On top of a tote robot, an opening in the cover gives access to the emergency stop. This part holds the controls below the opening and closes it to view.

Measured from the centre line and top face of a cross bar, 20 mm wide, that runs beneath:
- The bar has M4 threads 74 mm to either side of the robot's middle.
- The opening runs from 60 mm ahead of the bar's centre line to 8 behind it, and 87 mm to either side. The cover's underside is 15.5 mm up at the front and 18.5 at the rear.
- Controls: a standard 22 mm stop button with a 29.5 mm collar and a nut 26 across flats, a reset button and a key switch, both M12.
- Someone may strike the stop button with 250 N.

One per robot, 500 a year.

A shallow tray does both jobs. It reaches 4 mm beyond the opening on every side, and its four walls end 0.5 mm below the cover at the front and 3.5 mm at the rear, so hardly any of the housing shows.

It is 2 mm 5052 sheet, laser-cut, with the 15 mm walls bent up. The corners stay open, which saves welding.

The bar lies to one side under the tray. The stop button stands 30 mm ahead of its centre line, so that the nut, 30 mm over its corners, clears the bar by 5 mm. A blow then bends the sheet at the bar's edge with 250 x 20 = 5 Nm. Only the two screws, 10 mm behind that edge, hold the sheet down, so each takes 2.5 Nm. From a 7.6 mm screw head this spreads at 45 degrees to some 28 mm of sheet at the edge. Even without the walls that gives 2,500 / (28 x 2² / 6) = 134 MPa, and 5052-H32 yields at 160 or more.

The button takes a 22.3 mm hole. Reset and key switch take 12.2 mm holes, 46 mm to one side and 55 to the other. Two M4 screws hold the tray on the bar.

The model, in build123d:

```python
"""Stop panel. The bar's centre line lies at x = 348, and x grows to the rear; y = 0 is the robot's middle, z = 0 the bar's top face."""

from functools import cache
from build123d import *

SIDES = (-1, 1)
CLEAR = {3: 3.4, 4: 4.5, 5: 5.5, 6: 6.6, 8: 9}
TIE_X = 348
RECESS_X, RECESS_Y = (288, 356), 87
SHEET = 2
STOP_X, STOP_WALL, STOP_SCREW_Y, RESET_Y, KEY_Y = 318, 15, 74, 46, -55


def facing(point, way):
    return Location(Plane(point, z_dir=way))


def above(points, z):
    return [facing((x, y, z), (0, 0, 1)) for x, y in points]


def shape(points, r=0):
    """A polygon with rounded corners; a third number is that corner's own radius."""
    with BuildSketch() as sketch:
        with BuildLine():
            Polyline(*[p[:2] for p in points], close=True)
        make_face()
        for p in points:
            if radius := p[2] if len(p) > 2 else r:
                fillet(sketch.vertices().sort_by_distance((*p[:2], 0))[0], radius)
    face = sketch.face()
    return face if face.normal_at().Z > 0 else -face


def section(profile):
    """The half section (r, z) of a round piece."""
    return Plane.XZ * shape(profile)


@cache
def cutter(profile):
    with BuildPart() as tool:
        revolve(section([(0, 0), *profile, (0, profile[-1][1])]), Axis.Z)
    return tool.part


def holes(d, depth, places, *profile):
    """Plain holes, or stepped ones along the profile (r, z)."""
    tool = cutter(profile or ((d / 2, 0), (d / 2, -depth)))
    with Locations(*places):
        add(tool, mode=Mode.SUBTRACT)


def clear(d, depth, places):
    holes(CLEAR[d], depth, places)


def bent(points, t):
    """The section of a bent sheet along its outer faces, listed so that the metal lies on the left; bend radius t."""
    ways = [(Vector(b) - Vector(a)).normalized() for a, b in zip(points, points[1:])]
    lefts = [Vector(-w.Y, w.X) * t for w in ways]
    inner = [Vector(p) + n for p, n in zip(points, [lefts[0], *(a + b for a, b in zip(lefts, lefts[1:])), lefts[-1]])]
    ends = lambda row, r: [(p[0], p[1], r if 0 < k < len(row) - 1 else 0) for k, p in enumerate(row)]
    return shape(ends(points, 2 * t) + ends([(p.X, p.Y) for p in inner], t)[::-1])


x0, x1, y = RECESS_X[0] - 4, RECESS_X[1] + 4, RECESS_Y + 4
with BuildPart() as part:
    extrude(Plane.XZ * bent([(x0, STOP_WALL), (x0, 0), (x1, 0), (x1, STOP_WALL)], SHEET), y - 6, both=True)
    extrude(Plane.YZ.offset(x0 + 6) * bent([(-y, STOP_WALL), (-y, 0), (y, 0), (y, STOP_WALL)], SHEET), x1 - x0 - 12, dir=(1, 0, 0))
    holes(22.3, SHEET, above([(STOP_X, 0)], SHEET))
    holes(12.2, SHEET, above([(STOP_X, RESET_Y), (STOP_X, KEY_Y)], SHEET))
    clear(4, SHEET, above([(TIE_X, s * STOP_SCREW_Y) for s in SIDES], SHEET))

result = part.part
```
